The tiller turns a small boat's rudder stock. Datum: the stock's axis, and the lower face of the bush flange above the tiller.

- Stock: 316 stainless steel, 11.9 mm, with a 4 mm cross hole 6.2 below the datum face, square to the tiller's arm. Running clearance to the bush is 0.2.
- Link: a rod end whose ball is 8 mm wide with a 5 mm hole. Its centre is 40 mm from the axis and 16.2 below the datum face, and an M5 x 16 screw comes up through it.
- Stops: two round heads, 10 mm across, on a 30 mm radius at 65.7° either side of midships. They reach 3 mm below the datum face and must stop the tiller at 40°.

The servo's peak is 10 N m, which puts up to 305 N in the link at 35° of helm. Salt spray all day. 120 a year.

The heights leave 12 mm between the bush clearance and the ball, so the tiller is one flat piece of that thickness, milled from 6061 plate.

- **Arm:** 16 mm wide. The stop heads then meet its straight flanks at 40°, since 65.7° less asin(13/30) is 40°. Contact is 27 mm from the axis and at most 2.8 mm high.
- **Strength:** 250 N across the arm, 20 mm from the link, is 5 N m. On 512 mm³ that is 10 MPa, so the stops set the width, not the load.
- **Hub:** 24 mm across, which leaves 6 mm beside the 12 mm bore. A 4 mm cross hole takes a pin; at 10 N m each side of it carries 840 N. A clamp screw alone could slip.
- **Link end:** an M5 thread through the arm, of which the screw uses 8 mm.

It is anodised, bore included: bare aluminium on the stainless stock would corrode in the salt, and a film of 0.015 mm takes only about that much from the 0.1 mm of play. The thread alone is masked. Its screw is set in thread locker, which also keeps the salt out of the 8 mm it fills; the 4 mm above is filled with sealant before the tiller is fitted.

The model, in build123d:

```python
"""Tiller. Z is the stock's axis and points up; Z = 0 is the tiller's underside, 12.2 below the datum face. The arm points to -X."""

from build123d import *

UP = (0, 0, 1)
AFT = (1, 0, 0)
PORT = (0, -1, 0)
STARBOARD = (0, 1, 0)
ON_BASE = (Align.CENTER, Align.CENTER, Align.MIN)
BREAK = 0.5
STOCK_D = 12
STOCK_PIN = 4
TILLER_R = 40
TILLER_T = 12
TILLER_W = 16
HUB_R = 12


def at(x=0, y=0, z=0, up=UP, along=None):
    """A place whose Z points up and whose X points along."""
    return Plane(origin=(x, y, z), x_dir=along or (STARBOARD if abs(up[0]) > 0.9 else AFT), z_dir=up).location


def peg(place, d, length, mode=Mode.ADD):
    """A cylinder that stands on the place."""
    with Locations(place):
        Cylinder(d / 2, length, align=ON_BASE, mode=mode)


def bore(place, d, depth):
    """A hole that goes down from the place."""
    peg(place * Pos(0, 0, -depth), d, depth, Mode.SUBTRACT)


def holes(points, d):
    """Round holes in the sketch."""
    with Locations(*points):
        Circle(d / 2, mode=Mode.SUBTRACT)


def pin_hole(z):
    """Place, diameter and depth of a cross pin's hole, in a hub or in the stock."""
    return at(0, -HUB_R, z, PORT), STOCK_PIN, 2 * HUB_R


def stock_bore(part, t):
    """The reamed seat on the stock, its lead-in, and the hole of the cross pin."""
    bore(at(z=t), STOCK_D, t)
    chamfer(part.faces().sort_by(Axis.Z)[-1].inner_wires().sort_by(SortBy.LENGTH)[-1].edges(), BREAK)
    bore(*pin_hole(t / 2))


with BuildPart() as tiller:
    with BuildSketch():
        with BuildLine():
            FilletPolyline((-TILLER_R, TILLER_W / 2), (-20, TILLER_W / 2), (-12, HUB_R), (HUB_R, HUB_R), (HUB_R, 0), radius=5)
            CenterArc((-TILLER_R, 0), TILLER_W / 2, 90, 90)
            mirror(about=Plane.XZ)
        make_face()
        holes([(-TILLER_R, 0)], 5)
    extrude(amount=TILLER_T)
    stock_bore(tiller, TILLER_T)

result = tiller.part
```
